An unused busbar outlet needs a lid that keeps out dust and hosed water, and stays open by itself while both hands plug in a unit. Positions are from the outlet's centre, heights from the casing's face. The outlet's flange is 68 x 81 mm, with a soft sponge ring, 2 mm thick and 3.5 mm wide, round its edge at 3.2 mm; the parts inside the ring rise to 11 mm. Above the flange, a 2 mm class coiled spring pin, 28 mm long, lies 43.2 mm up at height 13, in eyes that occupy 9 to 14 mm on each side of centre. Below, a springy tongue, 12 mm wide and 1 mm thick, stands with its inner face 40.8 mm down and hooks inward by 0.9 mm at height 13.5; a thumb bends it outward by about 1 mm. Nothing may pass 46 mm up or down when shut. Yearly quantity: 180,000.

The lid is moulded in flame-retardant PC-ABS, parted through the lifting lugs, with two side cores for the hinge.

It matches the flange at 68 x 81 mm. The 2 mm roof has its underside at 11.5 mm, just over the parts inside. A skirt 1.6 to 1.8 mm thick ends at 4.3 mm and leaves 1.1 mm for the 2 mm sponge. That is a deep squeeze on purpose: hinge and catch hold only the middle of two edges, and the sides bow away.

Two knuckles, 5 mm wide, fit inside the eyes with 0.2 mm of play. Their 2 mm bores are tight on the spring pin, and that friction holds the lid open.

Opposite, a sloped nose sits under the tongue's hook, so the sponge's push draws the hook in. Two lugs give fingers a hold, and a guard between them stops the tongue after 1.2 mm, before it is overbent. The lugs end 45 mm from centre. A shallow groove and four dimples mark the face.

The part in FreeCAD (millimetres):

```python
"""Outlet cover."""

import math

import FreeCAD as App
import Part
from FreeCAD import Vector

LIP = 9
WALL = 2
THIN = 1.5
ROOT_R = 0.5
PLAY = 0.2
COVER_L, COVER_H, COVER_R, COVER_TOP, GROOVE = 68, 81, 6, 13.5, (59, 75, 4)
SEAL_SET = 1.2
FLOOR = SEAL_SET + WALL
HINGE_W, EYE_W, LUG_X, LUG_W, LUG_Z = 28, 5, 8.5, 4, 12.2
HINGE_Y = 43.2
HINGE_Z = 13
EYE_R = 2.4
ARM_T = 3.4
HINGE_BORE = 2
KNUCKLE_X = HINGE_W / 2 - 1.5 * EYE_W - PLAY
CATCH_Y, CATCH_W, CATCH_T = -COVER_H / 2 - 0.3, 12, 1
HOOK = 0.2
CATCH_TRAVEL = 1.2
BARB = 0.9


def roots(shape, z):
    """Inside corners where walls and ribs meet a moulding's plate."""
    return [e for e in shape.Edges if abs(e.CenterOfMass.z - z) < 0.01]


def rounded_rectangle(length, height, radius, z, inset=0):
    """Wire centred on the Z axis, moved inwards by inset."""
    r = radius - inset
    x, y = length / 2 - radius, height / 2 - radius
    corners = [(x, y, 0), (-x, y, 90), (-x, -y, 180), (x, -y, 270)]
    arcs = [Part.makeCircle(r, Vector(cx, cy, z), Vector(0, 0, 1), a, a + 90) for cx, cy, a in corners]
    edges = []
    for i, arc in enumerate(arcs):
        following = arcs[(i + 1) % 4]
        edges += [arc, Part.makeLine(arc.Vertexes[-1].Point, following.Vertexes[0].Point)]
    return Part.Wire(edges)


def prism(points, x, width):
    """Solid from (y, z) points, width wide along X and centred on x."""
    corners = [Vector(x - width / 2, y, z) for y, z in points]
    return Part.Face(Part.makePolygon(corners + corners[:1])).extrude(Vector(width, 0, 0))


rim, edge, guard = FLOOR + SEAL_SET - PLAY / 2, COVER_H / 2, CATCH_Y - CATCH_T - CATCH_TRAVEL
draft = math.tan(math.radians(1))

outline = rounded_rectangle(COVER_L, COVER_H, COVER_R, LUG_Z)
cover = Part.Face(outline).extrude(Vector(0, 0, COVER_TOP - LUG_Z))
cover = cover.makeFillet(1, [e for e in cover.Edges if e.CenterOfMass.z > COVER_TOP - 0.01])
rim_outline = rounded_rectangle(COVER_L, COVER_H, COVER_R, rim, (LUG_Z - rim) * draft)
cover = cover.fuse(Part.makeLoft([rim_outline, outline], True, True))

ceiling = COVER_TOP - WALL
cavity = Part.makeLoft([
    rounded_rectangle(COVER_L, COVER_H, COVER_R, rim, THIN + PLAY),
    rounded_rectangle(COVER_L, COVER_H, COVER_R, ceiling, THIN + PLAY + (ceiling - rim) * draft),
], True, True)
cover = cover.cut(cavity).removeSplitter()
cover = cover.makeFillet(ROOT_R, roots(cover, ceiling))

# Groove round the panel, and a dimple in each corner
groove = Part.Face(rounded_rectangle(*GROOVE, COVER_TOP - 0.5)).extrude(Vector(0, 0, 0.5))
groove = groove.cut(Part.Face(rounded_rectangle(*GROOVE, COVER_TOP - 0.5, 1)).extrude(Vector(0, 0, 0.5)))
cover = cover.cut(groove)
for x in (-(GROOVE[0] - 7.5) / 2, (GROOVE[0] - 7.5) / 2):
    for y in (-(GROOVE[1] - 7.5) / 2, (GROOVE[1] - 7.5) / 2):
        cover = cover.cut(Part.makeCylinder(1.2, 0.5, Vector(x, y, COVER_TOP - 0.5)))

# Two knuckles, between the base's eyes
for x in (KNUCKLE_X, -KNUCKLE_X):
    arm = prism([(edge - 1, COVER_TOP), (edge - 1, COVER_TOP - ARM_T), (edge, COVER_TOP - ARM_T),
                 (HINGE_Y, HINGE_Z - EYE_R), (HINGE_Y, COVER_TOP)], x, EYE_W)
    pin = Vector(x - EYE_W / 2, HINGE_Y, HINGE_Z)
    eye = Part.makeCylinder(EYE_R, EYE_W, pin, Vector(1, 0, 0))
    bore = Part.makeCylinder(HINGE_BORE / 2, EYE_W, pin, Vector(1, 0, 0))
    cover = cover.fuse(arm.fuse(eye).cut(bore).removeSplitter())
cover = cover.removeSplitter()

# Lifting lugs, with a guard between them that stops the catch
lug_l = WALL - guard - edge + 1
lugs = Part.Face(rounded_rectangle(2 * LUG_X + LUG_W, lug_l, 0.8, LUG_Z - WALL / 2)).extrude(Vector(0, 0, WALL))
lugs.translate(Vector(0, guard - WALL + lug_l / 2, 0))
gap = 2 * LUG_X - LUG_W
lugs = lugs.cut(Part.makeBox(gap, LIP, WALL, Vector(-gap / 2, guard, LUG_Z - WALL / 2)))
cover = cover.fuse(lugs).removeSplitter()

# The nose slopes back like the catch's hook, so the gasket's push draws the catch in.
nose = Part.makeBox(CATCH_W, THIN, COVER_TOP - LUG_Z, Vector(-CATCH_W / 2, CATCH_Y + 0.1, LUG_Z))
cover = cover.fuse(nose).removeSplitter()
slope = prism([(CATCH_Y, COVER_TOP), (CATCH_Y + 1.5 * BARB, COVER_TOP - 1.5 * HOOK),
               (CATCH_Y + 2 * BARB, COVER_TOP)], 0, CATCH_W + 1)
cover = cover.cut(slope).removeSplitter()

result = cover
Part.show(result)
```
